A vertical ball screw raises the carriage of a welding positioner. It hangs from this block, which is fixed to a milled pad on the column. The pull is 21.5 kN in service and 60 kN at the servo's peak.

Datum: the screw's axis and the block's lower end.
- The pad lies 88 mm behind the axis. It has M12 threads at ±80 mm, heights 16.8 and 84.8, and 16 mm dowels at ±80, height 50.8.
- Two taper roller bearings, 40 × 90 × 25.25 mm, sit back to the middle, their outer ends 101.6 mm apart.
- A cap closes each end. It is 120 mm across, its spigot enters the bearing's seat 4 mm, and it has four M6 screws on a 106 mm circle.
- Grease has to reach the space between the bearings from the side.

One per machine, 40 a year; dust and spatter around it.

Both bearings have to share one axis, so I put them in one block and finish both seats in one holding. The block is flame-cut from C45, milled on its base, then bored and tapped from both ends.

The seats are 89.96 mm, a press fit for the cups, and 25.25 mm deep. A 78 mm bore joins them and leaves a 6 mm shoulder behind each cup. An M8 × 1 port at mid height leads grease in between.

The boss is 120 mm wide, like the caps. Ears 40 mm thick spread the base to 194 mm, so the M12 screws pass beside the boss. Radii of 10 mm ease the corners between them.

At 60 kN the two dowels carry 60,000 / (2 × 201) = 149 MPa in shear, so the height doesn't depend on friction. The pull acts 88 mm out, which is 5.3 kN m, and puts about 30 kN on each upper screw.

The part in OpenSCAD (millimetres):

```openscad
// Thrust block.

$fn = 192;
eps = 0.01;

LEAD_IN = 1;  // chamfer of bores and spigots
CUP_GRIP = 0.04;  // P7 bores for taper roller cups lie so far under the cups' nominal size
M6_PITCH = 1;
M12_CLEAR = 13.5;
M6_CORE = 5;
PORT_D = 8;
PORT_PITCH = 1;
PORT_THREAD = 11;

SCREW_HEIGHT = 88;
BLOCK_W = 194;
BLOCK_BOSS_W = 120;
BLOCK_EAR = 40;
BLOCK_BOLT_Y = 80;
BLOCK_R = 10;
THRUST_BLOCK_H = 101.6;
THRUST_BORE = 78;
THRUST_BOLTS_Z = 34;
THRUST_DOWEL_D = 16;
THRUST_CAP_SCREWS_D = 106;

// 31308, steep for thrust
TAPER_40_OD = 90;
TAPER_40_TOTAL = 25.25;

seat = TAPER_40_OD - CUP_GRIP;

// A hole that enters a face at z = 0, from above.
module blind(d, depth) {
    translate([0, 0, -depth])
        cylinder(d = d, h = depth + eps);
}

// Blind thread, drilled two pitches deeper.
module tapped(m, core, pitch, depth) {
    blind(m, depth);
    blind(core, depth + 2 * pitch);
}

// Grease passage, tapped at its mouth.
module port(depth) {
    blind(PORT_D, PORT_THREAD);
    blind(PORT_D - PORT_PITCH, depth);
}

// The chamfer at a bore's mouth.
module lead_in(d) {
    translate([0, 0, -2 * LEAD_IN])
        cylinder(r1 = d / 2 - LEAD_IN, r2 = d / 2 + LEAD_IN + eps, h = 2 * LEAD_IN + eps);
}

// The block's outside, about the screw's axis.
module screw_block(height, width = BLOCK_W, boss = BLOCK_BOSS_W) {
    linear_extrude(height)
        offset(r = -BLOCK_R) offset(delta = BLOCK_R) {
            translate([-SCREW_HEIGHT, -width / 2])
                square([BLOCK_EAR, width]);
            hull() {
                translate([-SCREW_HEIGHT, -boss / 2])
                    square([BLOCK_EAR, boss]);
                for (y = [-1, 1])
                    translate([boss / 2 - BLOCK_R, y * (boss / 2 - BLOCK_R)])
                        circle(BLOCK_R);
            }
        }
}

module thrust_block() {
    difference() {
        screw_block(THRUST_BLOCK_H);

        translate([0, 0, -eps])
            cylinder(d = THRUST_BORE, h = THRUST_BLOCK_H + 2 * eps);

        // bearing seats and cap screws, at the top and the bottom
        translate([0, 0, THRUST_BLOCK_H / 2])
            for (side = [0, 1])
                mirror([0, 0, side])
                    translate([0, 0, THRUST_BLOCK_H / 2]) {
                        blind(seat, TAPER_40_TOTAL);  // 31308
                        lead_in(seat);
                        for (a = [45 : 90 : 315])
                            rotate([0, 0, a])
                                translate([THRUST_CAP_SCREWS_D / 2, 0, 0])
                                    tapped(6, M6_CORE, M6_PITCH, 14);
                    }

        translate([0, BLOCK_BOSS_W / 2, THRUST_BLOCK_H / 2])
            rotate([-90, 0, 0])
                port(BLOCK_BOSS_W / 2);

        // bolts and dowels through the ears
        for (y = [-BLOCK_BOLT_Y, BLOCK_BOLT_Y])
            translate([BLOCK_EAR - SCREW_HEIGHT, y, THRUST_BLOCK_H / 2]) {
                for (z = [-THRUST_BOLTS_Z, THRUST_BOLTS_Z])
                    translate([0, 0, z])
                        rotate([0, 90, 0])
                            blind(M12_CLEAR, BLOCK_EAR + eps);
                rotate([0, 90, 0])
                    blind(THRUST_DOWEL_D, BLOCK_EAR + eps);
            }
    }
}

thrust_block();
```
